This is one of the two side plates of a small robot's forearm. It also has the short tail by which a rod swings the forearm about the elbow.

Datum: the elbow's axis, x toward the wrist, on the plate's inner face.

- Elbow at x 0 and wrist at x 240: the plate is clamped by M3 screws on the 9 mm flanges of pivot sleeves.
- The driving rod's pin is at x -40, on the same line, also held by M3.
- Spacers 8 mm across tie it to the other plate by M3 screws at x 39 and 170.
- The driving rod, 3 mm thick, passes 5.5 mm outside the inner face.
- If the servo stalls, the rod pulls with 50 N when square to the tail, and with about 130 N when the arm is folded and the rod lies 23° from the tail.
- Each clamping screw presses with about 250 N.
- The arm must be light and its working easy to see. Indoors; one a year.

White cast acrylic, 3 mm thick, is light and easy to see, and leaves 2.5 mm to the passing rod, but it is too weak for a stall with the arm folded, as reckoned below. A laser cuts the outline and all five holes together, which keeps the three main axes on one line.

A stalled servo bends the plate with 50 N × 40 mm = 2 N m at the elbow. I make it 24 mm wide there. With the 3.2 mm hole taken out, the stress is about 7 MPa, modest for a short overload while the rod is square to the tail. The load falls toward the wrist, so the plate tapers to 14 mm; the tail's end is 16 mm wide.

A stall with the arm folded is harder on it. The 2 N m stays, but about 118 N now runs along the tail, and the rod's middle is 5.5 mm outside the plate's. That bends the plate flatwise with 0.65 N m, which adds 21 MPa at the elbow, and the direct load adds 2 MPa: about 30 MPa in all if the tail stayed straight. But the pull also presses the tail endwise, and it bows. Taken as a strip 40 mm long, 20 mm wide and 3 mm thick, held only at the elbow, it buckles at about 210 N. At 118 N the bow makes the flatwise stress about 2.6 times as great, or 55 MPa, and the whole about 64 MPa. Cast acrylic breaks at some 70 MPa, so the plate as drawn can break in this stall, however soon the stall is ended.

The plate must therefore be cut from 3 mm aluminium and painted white, with the same outline and holes. Aluminium is over twenty times as stiff, so the tail hardly bows, and the stress stays near 30 MPa, far below its yield. The plate then weighs about 45 g instead of 20 g.

No pin turns in the acrylic. Every hole is a 3.2 mm clearance hole, and the sleeves and pins take the wear. Under a 9 mm flange, 250 N presses on about 56 mm², or 4.5 MPa.

The part in CadQuery (millimetres):

```python
"""Tail plate."""

from math import acos, cos, sin
import cadquery as cq

CLEAR = {2: 2.2, 3: 3.2, 3.5: 3.8, 4: 4.5, 5: 5.5, 6: 6.6, 8: 9, 10: 11}
ACRYLIC = 3
LINK, CRANK = 240, 40
FORE_R = (12, 7)
LOBE_R = 7
FORE_SPACERS = (39, 170)


def tangent(a, r, b, s):
    """Ends of the upper line that touches two circles (x, radius) on the x axis."""
    angle = acos((r - s) / (b - a))
    return (a + r * cos(angle), r * sin(angle)), (b + s * cos(angle), s * sin(angle))


def below(point):
    return point[0], -point[1]


crank_end, crank_hub = tangent(-CRANK, LOBE_R + 1, 0, FORE_R[0])
link_hub, link_end = tangent(0, FORE_R[0], LINK, FORE_R[1])

result = (
    cq.Workplane("XY")
    .moveTo(*crank_end)
    .lineTo(*crank_hub)
    .threePointArc((0, FORE_R[0]), link_hub)
    .lineTo(*link_end)
    .threePointArc((LINK + FORE_R[1], 0), below(link_end))
    .lineTo(*below(link_hub))
    .threePointArc((0, -FORE_R[0]), below(crank_hub))
    .lineTo(*below(crank_end))
    .threePointArc((-CRANK - LOBE_R - 1, 0), crank_end)
    .close()
    .extrude(ACRYLIC)
    .faces(">Z")
    .workplane(origin=(0, 0, ACRYLIC))
    .pushPoints([(x, 0) for x in (-CRANK, 0, *FORE_SPACERS, LINK)])
    .hole(CLEAR[3])
)
```
